This rod keeps a robot's wrist level by tying its arm to a crank at the elbow, over pin centres 1,150 mm apart. At each end it holds a pin with a 50 mm shank and a flange of 80 x 7, fixed by four M6 screws with 6 mm heads on a 66 mm circle; each pin runs in a bearing eye beside the rod, on opposite sides at the two ends, and the eyes' faces lie in planes 44 mm apart, with each flange seated 27 mm from its eye's face and the load acting 54 mm from the rod's middle plane. It pulls 3 kN steadily and up to 6 kN either way in braking; a stop block leaves 65 mm round the elbow pin's centre; 300 a year, in dust.

Because the eyes sit on opposite sides, the rod bends as well as pulls, and that sets its section. It is a solid bar 44 mm deep and 38 thick, which leaves 3 mm to each eye. The bar bears most 75 mm from a pin, where it leaves the lug: 6 kN at 47 mm there gives about 32 MPa. Braking reverses this again and again, and sand-cast A356 endures about 60 MPa in temper T6, to which the rod is treated. The bar has no holes for machining, and clamps on it hold the casting instead. Two 6.6 mm holes side by side, 85 mm from a pin, would bring the stress there to about 46 MPa, and their edges would raise this about 2.2 times, to some 100 MPa, so the rod would fail there in time.

The rod is sand-cast flat, with only the pin bores cored, and each pin seat is bored from its own side. Seats are sunk by 14 mm, so the flange and screw heads, 13 mm together, stay below the surface. The lugs have a 51 mm radius, which leaves almost 10 mm of wall round the 82 mm counterbore. Aluminium keeps weight off the arm.

The model, in FreeCAD:

```python
"""Upper rod, along x from the elbow pin at x = 0; its middle plane lies at y = 99."""

import math

import FreeCAD as App
import Part
from FreeCAD import Vector

FOREARM = 1150
NEAR = Vector(0, -1, 0)
FAR = Vector(0, 1, 0)


def polar(radius, angle, centre=(0, 0)):
    return centre[0] + radius * math.cos(math.radians(angle)), centre[1] + radius * math.sin(math.radians(angle))


def at(xz, y):
    """A point of the side view, on level y."""
    return Vector(xz[0], y, xz[1])


def circle_y(centre, y, diameter, count, start=0):
    return [at(polar(diameter / 2, start + 360 * k / count, centre), y) for k in range(count)]


ORIGIN = (0, 0)
TIP = (FOREARM, 0)
STOCK, DRAFT = 4, 1.5  # machining stock and draft of the castings
SLOPE = math.tan(math.radians(DRAFT))
LEAD_IN = 0.8
DRILL_POINT = 140
PITCH = {3: 0.5, 4: 0.7, 5: 0.8, 6: 1, 8: 1.25, 10: 1.5, 12: 1.75, 16: 2}


def turned(point, out, *profile):
    """A solid of revolution from (radius, height) corners, with heights along out from point."""
    corners = [Vector(r, 0, h) for r, h in profile]
    solid = Part.Face(Part.makePolygon(corners + corners[:1])).revolve(Vector(0, 0, 0), Vector(0, 0, 1), 360)
    solid.Placement = App.Placement(point, App.Rotation(Vector(0, 0, 1), out))
    return solid


def tapped(spots, out, d, thread):
    """Blind tapped holes."""
    depth = thread + 3 * PITCH[d]
    r = (d - PITCH[d]) / 2
    tip = depth + r / math.tan(math.radians(DRILL_POINT / 2))
    top = STOCK / 2
    return [
        turned(spot, out, (0, top), (d / 2, top), (d / 2, -thread), (r, -thread), (r, -depth), (0, -tip))
        for spot in spots
    ]


LUG_NEAR, LUG_FAR = 121, 159  # y levels of the crank's two faces; the rod's lugs are as thick
LUG = LUG_FAR - LUG_NEAR
PIN_LAND = 50
PIN_HEAD = 80
PIN_CIRCLE = 66
PIN_SINK = 14
EYE_GAP = 3
LUG_R = 53


def pin_lug(centre, y, out):
    """The room that is cut for a link pin, machined from the lug's face on level y."""
    head, land = (PIN_HEAD + 2) / 2, PIN_LAND / 2
    end = LUG + STOCK + 1
    bore = turned(
        at(centre, y), out,
        (0, LEAD_IN),
        (head + 2 * LEAD_IN, LEAD_IN),
        (head, -LEAD_IN),
        (head, -PIN_SINK),
        (land + LEAD_IN, -PIN_SINK),
        (land, -PIN_SINK - LEAD_IN),
        (land, -end),
        (0, -end),
    )
    seat = y - out.y * PIN_SINK
    return [bore, *tapped(circle_y(centre, seat, PIN_CIRCLE, 4, 45), out, 6, 14)]


ROD_FAR = LUG_NEAR - EYE_GAP
ROD_NEAR, ROD_DEPTH = ROD_FAR - LUG, 44
ROD_PARTING = (ROD_NEAR + ROD_FAR) / 2
ROD_BEND = 60  # radius between lug and bar
ROD_RIM = 6


def rod_outline(y):
    """The casting's outline on level y, drawn in by the draft."""
    inset = SLOPE * abs(y - ROD_PARTING)
    lug_r, half, bend = LUG_R - 2 - inset, ROD_DEPTH / 2 - inset, ROD_BEND + inset
    lean = math.degrees(math.asin((half + bend) / (lug_r + bend)))
    centre = polar(lug_r + bend, lean)

    # one bend, from the lug to the bar, and its mirror images
    quarter = [polar(lug_r, lean), polar(bend, 225 + lean / 2, centre), (centre[0], half)]
    a, b, c = [at(p, y) for p in quarter]
    d, e, f = [at((FOREARM - x, z), y) for x, z in reversed(quarter)]
    g, h, i = [at((FOREARM - x, -z), y) for x, z in quarter]
    j, k, m = [at((x, -z), y) for x, z in reversed(quarter)]

    return Part.Wire([
        Part.Arc(a, b, c).toShape(),
        Part.LineSegment(c, d).toShape(),
        Part.Arc(d, e, f).toShape(),
        Part.Arc(f, at((FOREARM + lug_r, 0), y), g).toShape(),
        Part.Arc(g, h, i).toShape(),
        Part.LineSegment(i, j).toShape(),
        Part.Arc(j, k, m).toShape(),
        Part.Arc(m, at((-lug_r, 0), y), a).toShape(),
    ])


def rod_half(end):
    """The casting from the parting to level end, with a rounded rim."""
    solid = Part.makeLoft([rod_outline(ROD_PARTING), rod_outline(end)], True, True)
    rim = [edge for edge in solid.Edges if abs(edge.CenterOfMass.y - end) < 0.001]
    return solid.makeFillet(ROD_RIM, rim)


blank = rod_half(ROD_NEAR).fuse(rod_half(ROD_FAR)).removeSplitter()

# no holes in the bar, which they would weaken: clamps hold the casting
ROD_CUTS = [*pin_lug(ORIGIN, ROD_NEAR, NEAR), *pin_lug(TIP, ROD_FAR, FAR)]

result = blank.cut(ROD_CUTS)
Part.show(result)
```
